A steel lid sits loosely on a funnel, and this ring is the soft layer between them. It keeps dust out and guides the lid into place. Heights are measured down from the lid's ceiling.

1. Lid: 108.4 mm inside, with a 1.7 mm radius at the ceiling. Its lower edge curves inward and ends at 106.7 mm across, 11.1 mm down.
2. Funnel: a rim 105.5 mm across with a rounded crown about 105 mm across. Below the rim the wall is 101 mm.
3. Only the lid's weight, about 1 N, presses on the rim. The lid must drop home and lift off without sticking or gripping.
4. It is held in the lid with no glue, and pulled out by hand for cleaning.
5. It meets splashes, ethanol and steam at 121 °C.

The yearly need is 2,000.

With 1 N to press it down, the ring can't rely on being squeezed. It has to lie flat on the rim and grip nothing. I give it an L section in silicone, which stands steam and folds easily past the lid's edge.

The flat leg is 1.5 mm thick and reaches in to 101 mm, so it covers the rim's crown with room for sideways play. The upright leg lines the lid's side with a wall of about 1 mm. Its bore is 106.3 mm, 0.4 mm a side round the rim, so it guides but doesn't grip. The bore is straight to 8.5 mm down and then opens slightly to meet the lid's edge.

The outside follows the lid's curve, so the turned-in edge holds it by almost 0.9 mm all round. It is compression moulded, with the parting lines kept off the face that lies on the rim.

CAD program (OpenSCAD, mm):

```openscad
// Lid seal. It lines the skirt, where the turned-in edge holds it, guides the lid onto the bowl and lies on its rim.

$fn = 240;

BOWL_D = 101;
SHEET = 0.8;
RIM_D = 105.5;
LID_D = 110;
LID_H = 12.5;
LID_R = 2.5;
HEM_R = 3;
HEM_ANGLE = 50;
HEM_RUN = 0.1;
// the vented lid's dust seal, 40 Shore A: it lies on the rim by the lid's weight and grips nowhere
SEAL_T = 1.5;
SEAL_HOLE = BOWL_D;
SEAL_BORE = RIM_D + 0.8;
SEAL_GUIDE = 8.5;

// Points of an arc about c, from angle a to angle b.
function arc(c, r, a, b, steps = 24) =
    [for (i = [0 : steps]) let (t = a + (b - a) * i / steps) c + r * [cos(t), sin(t)]];

// The inside face of the lid, from its ceiling to the turned-in edge; z = 0 is its ceiling.
function lid_inside() =
    let (
        r = LID_D / 2 - SHEET,
        top_r = LID_R - SHEET,
        hem_r = HEM_R - SHEET,
        hem_z = SHEET - LID_H + HEM_R * sin(HEM_ANGLE) + HEM_RUN * cos(HEM_ANGLE),
        hem = arc([r - hem_r, hem_z], hem_r, 0, -HEM_ANGLE)
    )
    concat(
        arc([r - top_r, -top_r], top_r, 90, 0),
        hem,
        [hem[len(hem) - 1] - HEM_RUN * [sin(HEM_ANGLE), cos(HEM_ANGLE)]]
    );

rotate_extrude()
    polygon(concat(
        lid_inside(),
        [
            [SEAL_BORE / 2, -SEAL_GUIDE],
            [SEAL_BORE / 2, -SEAL_T],
            [SEAL_HOLE / 2, -SEAL_T],
            [SEAL_HOLE / 2, 0]
        ]
    ));
```
